- Joins a drone's spray lance to the two cross tubes of its landing gear.
- Datum: the plate's middle, with x forward along the lance and y across.
- Below: the 20 mm cross tubes run along y at x = −64.1 and +62.0. Each is held by clamps at y = ±50, with flat tops 40 mm long in x and 10 mm wide. Their M4 threads are 15 mm before and behind the tube's axis.
- Above: two lance clamps at x = ±86, with flat feet 10 mm long in x and 45 mm wide. Their M4 threads are at y = ±17.5.
- Loads from the jet: 62 N along the lance, and 14 N m that bends it up or down.
- Weight counts, since it flies. Spray all day.
- 100 a year.

Both sets of clamps offer flat faces, so a flat plate joins them: 2.5 mm 7075-T6, 194 × 116 mm with 8 mm corners, cut by laser and anodised.

The lance clamps stand 172 mm apart, so 14 N m reaches the plate as 81 N up at one end and 81 N down at the other. Each force acts about 24 mm outside a cross tube and bends the plate there with 1.9 N m.

Most of the middle does little work. Two openings of 130 × 32 mm take it out and leave a strip 22 mm wide under the lance and a 15 mm rail along each edge. Just inside the cross tubes that is 52 mm of width, where 1.9 N m would make 36 MPa. The ends work harder: each lance screw's half of the 81 N crosses 32.5 mm to the clamp on the rail, and its 1.3 N m bends the 28 mm of metal beside the screw hole with 45 MPa. Both are a small part of the alloy's yield. The rails keep metal over the cross-tube clamps, where eight of the twelve 4.5 mm screw holes lie.

CAD program (CadQuery, mm):

```python
"""Saddle plate."""

import math
import cadquery as cq

CLEAR = {3: 3.4, 4: 4.5, 5: 5.5, 6: 6.6}
PLATE_T = 2.5
LEG_X = 63
LANCE_RISE = 2
LANCE_HALF, CROSS_HALF, LANCE_BOLT, CROSS_BOLT = 15.5, 13, 17.5, 15
SADDLE_L, SADDLE_W, SADDLE_RAIL, SADDLE_CLAMP = 194, 116, 50, 86
CROSS_DROP = LANCE_HALF + PLATE_T + CROSS_HALF
CROSS_X = [(x - CROSS_DROP * math.sin(math.radians(LANCE_RISE))) / math.cos(math.radians(LANCE_RISE)) for x in (-LEG_X, LEG_X)]
SADDLE_BOLTS = [(x + dx, y) for x in CROSS_X for y in (-SADDLE_RAIL, SADDLE_RAIL) for dx in (-CROSS_BOLT, CROSS_BOLT)]
LANCE_BOLTS = [(x, y) for x in (-SADDLE_CLAMP, SADDLE_CLAMP) for y in (-LANCE_BOLT, LANCE_BOLT)]

windows = (
    cq.Workplane("XY")
    .pushPoints([(0, -27), (0, 27)])
    .rect(130, 32)
    .extrude(PLATE_T)
    .edges("|Z")
    .fillet(10)
)

saddle = (
    cq.Workplane("XY")
    .rect(SADDLE_L, SADDLE_W)
    .extrude(PLATE_T)
    .edges("|Z")
    .fillet(8)
    .cut(windows)
    .faces(">Z")
    .workplane(origin=(0, 0, PLATE_T))
    .pushPoints(SADDLE_BOLTS + LANCE_BOLTS)
    .hole(CLEAR[4])
)

result = saddle
```
